- Guides water through the propeller of a pool robot and up to its outlet.
- Datum: top of the pump housing on the propeller's axis; z up.
- Propeller: 58 mm in diameter, 12 mm hub, blades from about z 15.5 to 28.5 mm, 3,000 rpm.
- Housing: screw holes for 3.5 mm screws at (±40, ±14) mm. A shaft seal boss 18 mm across rises to z 10.5 mm.
- Outlet grille: starts at z 34 mm, with a 57.8 mm opening.
- Flow: about 250 L/min, arriving from all sides over the housing.
- Filtered pool water, in the shade.
- Made 20,000 times a year.

The propeller needs a close wall and an even supply from all sides. The duct's bore is about 60 mm, which leaves roughly 1.1 mm beside the blade tips. It ends at z 33.5 mm, 0.5 mm below the grille.

The inlet stands 13 mm above the housing. At 33 mm radius that ring opens 2π × 33 × 13 = 2,700 mm², the same as the bore less the hub, so the inlet does not throttle the flow. Its edge is rounded by 2.5 mm as a bell mouth.

A 96 × 74 mm plate joins the tube to four hollow posts. They hold the inlet open and hide the screw heads deep inside.

In shade ABS is enough. All features draw along the axis, so a two-part injection mould makes the piece.

CAD program (CadQuery, mm):

```python
"""Pump duct. z = 0 is the top of the pump housing."""

import math
import cadquery as cq

SIDES = (1, -1)
WALL = 2.5
DRAFT = 0.6
GRILLE_Z = (227, 242)
BOX_T = 4
PUMP_Z = 189
DUCT_D = 60
DUCT_Z = 206
DUCT_FEET = [(s * 40, k * 14) for s in SIDES for k in SIDES]
MEDIUM = (3.5, 2.8, 4, 7.5)
CLEAR = 2


def post(d, z0, z1, draft=DRAFT):
    """A round boss or hole of diameter d at z0, narrowing by the draft toward z1."""
    h = abs(z1 - z0)
    return cq.Solid.makeCone(
        d / 2,
        d / 2 - h * math.tan(math.radians(draft)),
        h,
        cq.Vector(0, 0, z0),
        cq.Vector(0, 0, math.copysign(1, z1 - z0)),
    )


def at_feet(shape):
    return cq.Workplane("XY").pushPoints(DUCT_FEET).eachpoint(lambda loc: shape.moved(loc))


bell, top, r = DUCT_Z - PUMP_Z - BOX_T, GRILLE_Z[0] - 0.5 - PUMP_Z - BOX_T, DUCT_D / 2

bore = cq.Solid.makeCone(r + 0.2, r - 0.05, top + 1 - bell, cq.Vector(0, 0, bell), cq.Vector(0, 0, 1))

part = (
    cq.Workplane("XY")
    .workplane(offset=bell)
    .rect(96, 74)
    .extrude(WALL)
    .edges("|Z")
    .fillet(14)
    .union(cq.Workplane(obj=post(DUCT_D + 2 * WALL + 0.4, bell + 1, top)))
    .cut(cq.Workplane(obj=bore))
)

# the bell mouth
part = part.edges(
    cq.selectors.BoxSelector((-r - 1, -r - 1, bell - 0.1), (r + 1, r + 1, bell + 0.1), boundingbox=True)
).fillet(2.5)

result = (
    part.union(at_feet(post(12.4, bell + 1, 0, 1)))
    .cut(at_feet(post(8.2, bell + WALL, WALL, 1)))
    .cut(cq.Workplane("XY").pushPoints(DUCT_FEET).circle(MEDIUM[CLEAR] / 2).extrude(WALL))
)
```
